- One of two driven wheels under a 125 g teaching robot; 20,000 a year.
- Datum: the middle of the tread, on the axis; outwards is positive.
- Tyre: a rubber ring, 5 mm wide, 28.6 mm outside and 22.7 mm bore unstretched, with a groove 0.4 deep round the middle of the bore. It should sit about 3% stretched and must not walk off.
- Axle: steel, 2 mm, knurled, with a 0.3 mm chamfer on its end, which lies at +1.4. It is pushed in from the inner side and must stop there by itself.
- The drive's housing has its face at -3.2, and the wheel mustn't rub on it. The axle, and the wheel with it, floats 0.15 mm endways each way.
- Load at the tread: 18 N up, 12 N along the floor.
- It is seen from outside, so keep the outer face tidy.

Three per cent over 22.7 mm gives a rim of 23.4. It is 5.4 mm wide, and a bead 0.4 mm high fits the tyre's groove and keeps it in place. The mould parts on that bead, so the tyre hides both the parting line and the gate.

ABS takes the load easily. 12 N at the tread is about 175 N mm, or 3.4 N on each of five spokes at the rim. At the root, 3.6 wide and 1.9 thick, that bends with under 5 MPa. The spokes step back before they meet the rim.

The bore is 1.97 mm, for a press on the knurl. It ends in a cone at +1.4, where the axle's chamfer seats, so the wheel always stops with its hub at -2.9, 0.3 mm off the housing. The axle's float can take up 0.15 mm of that, and the other 0.15 mm keeps the hub from rubbing. The hole runs on through the hub, 1 mm at its narrowest, to let air out. Outside, the hub is dished by 1.8 mm round a small boss.

The model, in build123d:

```python
"""Wheel. It is pressed on until the axle's point seats in the end of its bore, which leaves it 0.3 off the housing."""

import math
from build123d import *

VENT_D = 1
AXLE_D = 2
AXLE_L = 18
AXLE_Y = 20
AXLE_POINT = 0.3
KNURL_GRIP = 0.03
WHEEL_Y = 36.6
RIM_R, RIM_WALL, RIM_W, BEAD_H, BEAD_W = 11.7, 1.5, 5.4, 0.4, 1.6
SPOKES, SPOKE_W, SPOKE_R, SPOKE_BACK, SPOKE_STEP = 5, 3.6, 9.4, 0.8, 0.8
HUB_R, DISH_R, DISH_DEPTH, NAVE_D, NAVE_HOLE, STUB_D = 4.8, 3, 1.8, 3.8, 1.7, 4.4


def disc(diameter, *places):
    with BuildSketch() as plan:
        with Locations(*(places or [(0, 0)])):
            Circle(diameter / 2)
    return plan.sketch


def shape(points):
    turn = sum(a[0] * b[1] - a[1] * b[0] for a, b in zip(points, [*points[1:], points[0]]))
    with BuildSketch() as plan:
        Polygon(*(points if turn > 0 else points[::-1]), align=None)
    return plan.sketch


def prism(sketch, start, end, taper=0, plane=Plane.XY, mode=Mode.ADD):
    """Extrudes a sketch from one level of a plane to another, narrowing by the taper."""
    base, way = plane.offset(start), plane.z_dir * math.copysign(1, end - start)
    for face in (base * sketch).faces():
        with BuildPart() as feature:
            extrude(face, abs(end - start), dir=way)
            if taper:
                draft([f for f in feature.faces() if abs(f.normal_at().dot(way)) < 0.5], Plane(base.origin, z_dir=way), taper)
        add(feature.part, mode=mode)


def turned(points, mode=Mode.ADD):
    """Revolves a section of (radius, z) points about z."""
    return revolve((Plane.XZ * shape(points)).faces(), Axis.Z, mode=mode)


def at_level(edges, z, axis=Axis.Z):
    """The edges that lie wholly at one level."""
    ends = lambda e: [axis.direction.dot(e.position_at(t)) for t in (0, 0.5, 1)]
    return [e for e in edges if all(abs(v - z) < 0.01 for v in ends(e))]


def bead(radius):
    """The ridge round the rim that keeps the tyre on, as (radius, z) points."""
    return [(radius, -BEAD_W / 2 - BEAD_H), (radius + BEAD_H, -BEAD_W / 2), (radius + BEAD_H, BEAD_W / 2), (radius, BEAD_W / 2 + BEAD_H)]


face, inner_r, bore, seat = RIM_W / 2, RIM_R - RIM_WALL, (AXLE_D - KNURL_GRIP) / 2, AXLE_Y + AXLE_L - WHEEL_Y
with BuildSketch() as star:
    Circle(HUB_R)
    with PolarLocations(SPOKE_R / 2, SPOKES):
        Rectangle(SPOKE_R, SPOKE_W)
    fillet([v for v in star.vertices() if math.hypot(v.X, v.Y) < HUB_R + 0.1], 0.5)
with BuildSketch() as feet:  # each spoke steps back before it meets the rim
    with PolarLocations(SPOKE_R - 0.3, SPOKES):
        Rectangle(2.8, SPOKE_W)
with BuildPart() as wheel:
    prism(star.sketch, SPOKE_STEP, face)
    chamfer(at_level(wheel.edges(), face), 0.25)
    prism(feet.sketch, -SPOKE_BACK, SPOKE_STEP)
    prism(disc(2 * HUB_R), -SPOKE_BACK, SPOKE_STEP)
    turned([(inner_r + 0.1, -face), (RIM_R, -face), *bead(RIM_R), (RIM_R, face - 0.2), (RIM_R - 0.2, face),
            (inner_r + 0.25, face), (inner_r + 0.05, face - 0.2), (inner_r, SPOKE_STEP)])
    prism(disc(2 * DISH_R), face, face - DISH_DEPTH, 5, mode=Mode.SUBTRACT)
    turned([(0, -face - 0.2), (STUB_D / 2 - 0.1, -face - 0.2), (STUB_D / 2, -SPOKE_BACK), (NAVE_D / 2, 0), (NAVE_D / 2 - 0.05, face - 0.3), (NAVE_D / 2 - 0.35, face), (0, face)])
    turned([(0, -face - 0.2), (bore + 0.3, -face - 0.2), (bore, -face + 0.1), (bore, seat - AXLE_POINT + KNURL_GRIP / 2),
            (AXLE_D / 2 - AXLE_POINT, seat), (VENT_D / 2, seat), (VENT_D / 2, seat + 0.5), (NAVE_HOLE / 2, face - 0.4), (NAVE_HOLE / 2, face), (0, face)], mode=Mode.SUBTRACT)

result = wheel.part
```
